Each side of our grab bucket's frame is a pair of upright 8 mm plates, 51 mm apart between their inner faces. They are open underneath, and I need a piece that closes that gap and ties the two lower edges together.

Both plates end below in the same hollow arc: radius 520 mm, centred 634 mm below the hinge line on the frame's middle, running 23.7 degrees to either side of the upright. The hinge axes are 372 mm either side of the middle. The shells' arms swing up between the plates there, and the nearest part of an arm sweeps a 168 mm radius about its hinge. Stay clear of it.

When the bucket stalls shut, each frame side is pulled lengthwise with 113 kN. It works in wet sand. We need 120 a year.

A plain strip does this: 6 mm S355, laser cut 51 mm wide and rolled once. Welded to both plates, it turns the open pair into a box along its lower edge, so the two plates share the pull.

Its hollow face has a radius of 525 mm, so it lies 5 mm inside the plates' edges. That step gives a corner for the fillet on each side.

It covers 44 of the arch's 47 degrees, about 405 mm of strip. The ends then lie some 223 mm from the hinge axes, 55 mm clear of the sweeping arms. A single radius over the whole length means one rolling pass.

The part in FreeCAD (millimetres):

```python
"""Belly strip. The origin is the arch's centre, 634 mm below the hinge line; Y points up, Z across the gap from the inner plate."""

import FreeCAD as App
import Part
from FreeCAD import Vector

HOOD_T = 8
HOOD_Y = 247
ARCH_R = 520
INNER_Y, INNER_T = 180, 8
BOX_W = HOOD_Y - HOOD_T - INNER_Y - INNER_T
BELLY_T, BELLY_INSET, BELLY_ANGLE = 6, 5, 44  # closes the frame's box sides

r = ARCH_R + BELLY_INSET
profile = Part.Face(Part.makePolygon([
    Vector(r, 0, 0),
    Vector(r, 0, BOX_W),
    Vector(r + BELLY_T, 0, BOX_W),
    Vector(r + BELLY_T, 0, 0),
    Vector(r, 0, 0),
]))
profile.rotate(Vector(0, 0, 0), Vector(0, 0, 1), 90 - BELLY_ANGLE / 2)
strip = profile.revolve(Vector(0, 0, 0), Vector(0, 0, 1), BELLY_ANGLE)

result = strip
Part.show(result)
```
